The dust bin of a robot vacuum cleaner runs at up to 2,700 Pa below the room, and its lid, opened at every emptying, must not leak. Inside, the bin has a straight front wall 210.4 mm wide and a rear wall on a radius of 155.7 mm about a point 46.8 mm ahead of the front wall. A notch 37 mm wide begins 84.7 mm behind the front wall, and each side has a notch 5 mm deep and 25.6 mm long, centred 42.2 mm behind it. The lid has a groove that follows this outline, from 2.2 to 3.4 mm inside the wall and 2.3 mm deep. Dust and washing water reach the seal. 60,000 a year.

A flat gasket would need firm, even pressure all round a large, thin lid. A lip needs hardly any, so I use one that wipes the bin's wall.

The foot is 1.3 mm wide in the 1.2 mm groove and holds by its own squeeze, without glue, so it can be pulled out and washed. Below the groove a lip 0.6 mm thick reaches outward, 0.5 mm further than the wall. Closing the lid bends it up. The room's higher pressure then lies on top of it and flattens it against the wall, so suction helps the seal.

Foot and lip follow every notch of the outline at constant width, and the whole ring is one piece, so there is no joint to leak. It is pressed in silicone, which stays soft, takes washing and returns to shape after long closure.

The part in FreeCAD (millimetres):

```python
"""Bin seal. Its foot is pressed into the lid's groove, and the bin's wall bends its thin lip up.
The origin is the centre of the rear wall's radius, 46.8 ahead of the front wall's inside, at the height of the room's floor;
y runs rearward and z up, and the lid's underside is at z = 66.7"""

import FreeCAD as App
import Part
from FreeCAD import Vector

SIDES = (-1, 1)
THIN = 1.8
BODY_R = 157.5
BIN_HALF = 107
BIN_Y = 45
BIN_TOP = 66.7
BIN_CORNER = 6.5
TOWER = (18.5, 131.5)
CLIP_Y = 89
CLIP_RECESS = (5, 22)
SEAL_GROOVE, SEAL_LIP = (2.2, 3.4), (0.5, 62.6, 63.2)                               # from the bin's wall; how far the lip is bent, and its heights


def rect(x0, x1, y0, y1, r, z0, z1):
    """A block from z0 to z1 with its upright edges rounded."""
    block = Part.makeBox(abs(x1 - x0), abs(y1 - y0), z1 - z0, Vector(min(x0, x1), min(y0, y1), z0))
    upright = [e for e in block.Edges if abs(e.CenterOfMass.z - (z0 + z1) / 2) < 0.01]
    return block.makeFillet(r, upright)


def bay(half, front, radius, corner, z0, z1):
    disc = Part.makeCylinder(radius, z1 - z0, Vector(0, 0, z0))
    return rect(-half, half, front, 170, corner, z0, z1).common(disc)


def tower(grow, z0, z1):
    return rect(-TOWER[0] - grow, TOWER[0] + grow, TOWER[1] - grow, 175, 3.4 + grow, z0, z1)


def clip_recesses(grow, z0, z1):
    depth, length = CLIP_RECESS
    return [rect(s * (BIN_HALF - depth - grow), s * 130, CLIP_Y - length / 2 - grow, CLIP_Y + length / 2 + grow, 1.5 + grow, z0, z1) for s in SIDES]


def bin_room(inset, z0, z1):
    wall = THIN + inset
    room = bay(BIN_HALF - wall, BIN_Y + wall, BODY_R - wall, BIN_CORNER - wall, z0, z1)
    for block in [tower(inset, z0, z1), *clip_recesses(wall, z0, z1)]:
        room = room.cut(block)
    return room


(g0, g1), (bent, low, high) = SEAL_GROOVE, SEAL_LIP
foot = bin_room(g0 - 0.05, low, BIN_TOP).cut(bin_room(g1 + 0.05, low, BIN_TOP))
lip = bin_room(-bent, low, high).cut(bin_room(g1, low, high))

result = foot.fuse(lip).removeSplitter()
Part.show(result)
```
